Each wheel of an outdoor robot steers in a sliding block, 480 a year, which joins its kingpin to two guide sleeves and carries the steering gears. From the kingpin's axis and the block's top face: two 32005 taper bearings (25 x 47 x 15 mm) and a 30 x 47 x 7 mm seal below them on the axis; sleeves of 33 mm at x = -134, y = ±54; a 12 mm idler pin at x = -84; a servo hung below at x = -148, with 50 mm pilot and four M5 screws on a 70 mm circle; an M6 damper rod at (-174, 54). The gears run 2 mm above the top under a cover with three M4 screws, at (-40, ±39) and (-181, 0), and a 6 mm pin on a 30 mm radius reaches 5 mm down and must stop at ±95°. Two M3 standoffs on the top, at (-39.5, ±25), carry the steering encoder's reader. A motor lead loops below, from z = -54 to -48; its clip hangs on a 6 mm spacer from an M4 screw, 61 mm from the axis on the line to either sleeve. Jolts push the kingpin up with 957 N, in wet and grit.

Bearings, sleeves and gear centres must stay true to each other, so one piece holds them all. It is milled from 6061-T6, which keeps the weight that moves with the wheel low.

A boss of 62 mm diameter and 50 mm depth holds the bearings. Their cups sit back to back against a 7 mm land, which spreads their support, and the second set-up is zeroed on that land.

Two 10 mm ribs run to the sleeves. Near a sleeve they are 41 mm deep: 957 N x 113 mm over 5,603 mm³ is 19 MPa. They end 9 mm above the boss's foot, which leaves room for the lead.

The top plate is 10 mm thick at the servo and the stop groove, and 4.5 mm where it only bears the cover and the encoder's reader. The groove is 7 mm wide and 6 mm deep. A ring pocket under the idler holds grease. Lead-ins of 0.5 mm guide the mating parts in.

The part in build123d (millimetres):

```python
"""Carrier. A plate for the gears on two ribs that join the kingpin's boss to the two sleeves.

The part's z = 0 is the boss's foot, on the kingpin's axis; the top face is z = 50. The constants that end in _Z are heights above the floor.
"""

import math
from build123d import *

CROWN_Z = 228  # top of the fork
CLIP_RISE = 4
RIB_CLIP = 61
CLIP_SPACER = 6
LOOP_Z = CROWN_Z + CLIP_SPACER + CLIP_RISE
CARRIER_Z, CARRIER_H, CARRIER_PLATE, CARRIER_R, CARRIER_BOSS, CARRIER_RIB = 239, 50, 10, 48, 31, 10
CARRIER_RIM, CARRIER_PAD, RIB_Z = 4.5, 37, LOOP_Z + CLIP_RISE + CLIP_SPACER  # the plate is thin where it only bears the cover and the encoder's reader
BEARING_D = 47
BEARING_W = 15
BEARING_LAND = 7
BEARING_LIP = 41
CUP_SEAT_D = BEARING_D - 0.02  # the cups are pressed in (N7)
LOWER_BEARING_Z = CARRIER_Z + 10
LAND_Z = LOWER_BEARING_Z + BEARING_W
UPPER_BEARING_Z = LAND_Z + BEARING_LAND
MODULE = 2
GEAR_TEETH = 40
IDLER_TEETH = 44
PINION_TEETH = 20
IDLER_X = -MODULE * (GEAR_TEETH + IDLER_TEETH) / 2
SERVO_X = IDLER_X - MODULE * (IDLER_TEETH + PINION_TEETH) / 2
SERVO_PILOT = 50
SERVO_PCD = 70
SERVO_SINK = 5.2
IDLER_PIN_D = 12
STOP_ANGLE = 95
STOP_R = 30
STOP_PIN = 6
STOP_DEPTH = 6
READER_POSTS = [(-39.5, -25), (-39.5, 25)]
COVER_SCREWS = [(-40, -39), (-40, 39), (SERVO_X - 33, 0)]
POST_BACK = 134
POST_SPAN = 54
POSTS = [(-POST_BACK, -POST_SPAN), (-POST_BACK, POST_SPAN)]
SLEEVE_D = 33
SLEEVE_BOSS = 21
DAMPER_AT = (-174, POST_SPAN)
DAMPER_LUG = 11
PITCH = {3: 0.5, 4: 0.7, 5: 0.8, 6: 1, 8: 1.25, 10: 1.5, 12: 1.5}
CLEAR = {3: 3.4, 4: 4.5, 5: 5.5, 6: 6.6, 8: 9, 10: 11}
UP = (Align.CENTER, Align.CENTER, Align.MIN)
CUT = Mode.SUBTRACT


def polar(r, degrees):
    return r * math.cos(math.radians(degrees)), r * math.sin(math.radians(degrees))


def circle_of(d, count, start=0):
    return [polar(d / 2, start + 360 * k / count) for k in range(count)]


def about(centre, points):
    return [(centre[0] + x, centre[1] + y) for x, y in points]


def rounds(d, z0, z1, at=((0, 0),), mode=Mode.ADD):
    """Upright cylinders in the part being built."""
    with Locations(*[(x, y, z0) for x, y in at]):
        Cylinder(d / 2, z1 - z0, align=UP, mode=mode)


def circles(d, at, mode=CUT):
    with Locations(*at):
        Circle(d / 2, mode=mode)


def tapped(m, depth, z, at, way=-1):
    """Blind threads from the level z, with the tap drill three pitches deeper."""
    for d, deep in ((m, depth), (m - PITCH[m], depth + 3 * PITCH[m])):
        rounds(d, *sorted((z, z + way * deep)), at, CUT)


def carrier_plate():
    with BuildSketch() as plate:
        Circle(CARRIER_R)
        circles(2 * SLEEVE_BOSS, POSTS, Mode.ADD)
        circles(2 * DAMPER_LUG, [DAMPER_AT, (DAMPER_AT[0], -26)], Mode.ADD)
        circles(13, COVER_SCREWS[-1:], Mode.ADD)
        make_hull()
    return plate.sketch


def carrier_bosses():
    with BuildSketch() as bosses:
        Circle(CARRIER_BOSS)
        circles(2 * SLEEVE_BOSS, POSTS, Mode.ADD)
    return bosses.sketch


def carrier_ribs():
    with BuildSketch() as ribs:
        add(carrier_bosses())
        for post in POSTS:
            SlotCenterPoint((post[0] / 2, post[1] / 2), post, CARRIER_RIB)
        offset(amount=8.5)
        offset(amount=-8.5)
    return ribs.sketch


def carrier_pad():
    """Where the plate has its whole thickness: under the stop groove, between the ribs, and round the servo."""
    with BuildSketch() as pad:
        add(carrier_ribs())
        Circle(CARRIER_PAD)
        Polygon((0, 0), *POSTS[::-1])
        with Locations((-POST_BACK, 0)):
            Rectangle(POST_BACK, 2 * (POST_SPAN + SLEEVE_BOSS), align=(Align.MAX, Align.CENTER))
        offset(amount=9)
        offset(amount=-9)
    return pad.sketch


def stop_groove():
    with BuildSketch() as groove:
        SlotArc(Edge.make_circle(STOP_R, start_angle=-STOP_ANGLE, end_angle=STOP_ANGLE), STOP_PIN + 1)
    return groove.sketch


SERVO_SCREWS = about((SERVO_X, 0), circle_of(SERVO_PCD, 4, 45))
RIB_HEADINGS = [math.degrees(math.atan2(y, x)) for x, y in POSTS]
IDLER_RELIEF = (70, 30, CARRIER_H - 5)  # a ring pocket under the idler, which also holds grease


def bush(outside, bore, z0, z1):
    with BuildPart() as body:
        rounds(outside, z0, z1)
        rounds(bore, z0, z1, mode=CUT)
    return body.part


under, ribs = CARRIER_H - CARRIER_PLATE, RIB_Z - CARRIER_Z
with BuildPart() as carrier:
    extrude(Pos(Z=under) * carrier_plate(), CARRIER_PLATE)
    with BuildSketch(Plane.XY.offset(under)):
        Circle(2 * POST_BACK)
        add(carrier_pad(), mode=CUT)
    extrude(amount=CARRIER_PLATE - CARRIER_RIM, mode=CUT)
    extrude(Pos(Z=ribs) * carrier_ribs(), under - ribs)
    extrude(carrier_bosses(), ribs)
    tapped(4, 8, ribs, [polar(RIB_CLIP, heading) for heading in RIB_HEADINGS], 1)
    add(Pos(IDLER_X, 0) * bush(*IDLER_RELIEF, CARRIER_H), mode=CUT)
    rounds(CUP_SEAT_D, 0, LAND_Z - CARRIER_Z, mode=CUT)
    rounds(CUP_SEAT_D, UPPER_BEARING_Z - CARRIER_Z, CARRIER_H, mode=CUT)
    rounds(BEARING_LIP, 0, CARRIER_H, mode=CUT)
    rounds(SLEEVE_D, 0, CARRIER_H, POSTS, CUT)
    for d, at in ((SERVO_PILOT, [(SERVO_X, 0)]), (IDLER_PIN_D, [(IDLER_X, 0)]), (CLEAR[5], SERVO_SCREWS), (6, [DAMPER_AT]), (4, COVER_SCREWS), (3, READER_POSTS)):
        rounds(d, under, CARRIER_H, at, CUT)
    rounds(9.5, CARRIER_H - SERVO_SINK, CARRIER_H, SERVO_SCREWS, CUT)
    extrude(Pos(Z=CARRIER_H) * stop_groove(), -STOP_DEPTH, mode=CUT)
    for d, z, way, at in ((CUP_SEAT_D, 0, 1, [(0, 0)]), (CUP_SEAT_D, CARRIER_H, -1, [(0, 0)]), (SLEEVE_D, CARRIER_H, -1, POSTS), (SERVO_PILOT, under, 1, [(SERVO_X, 0)]), (IDLER_PIN_D, CARRIER_H, -1, [(IDLER_X, 0)])):
        with Locations(*[Location((x, y, z), (90 - 90 * way, 0, 0)) for x, y in at]):
            Cone(d / 2 + 0.5, d / 2, 0.5, align=UP, mode=CUT)  # lead-ins

result = carrier.part
```
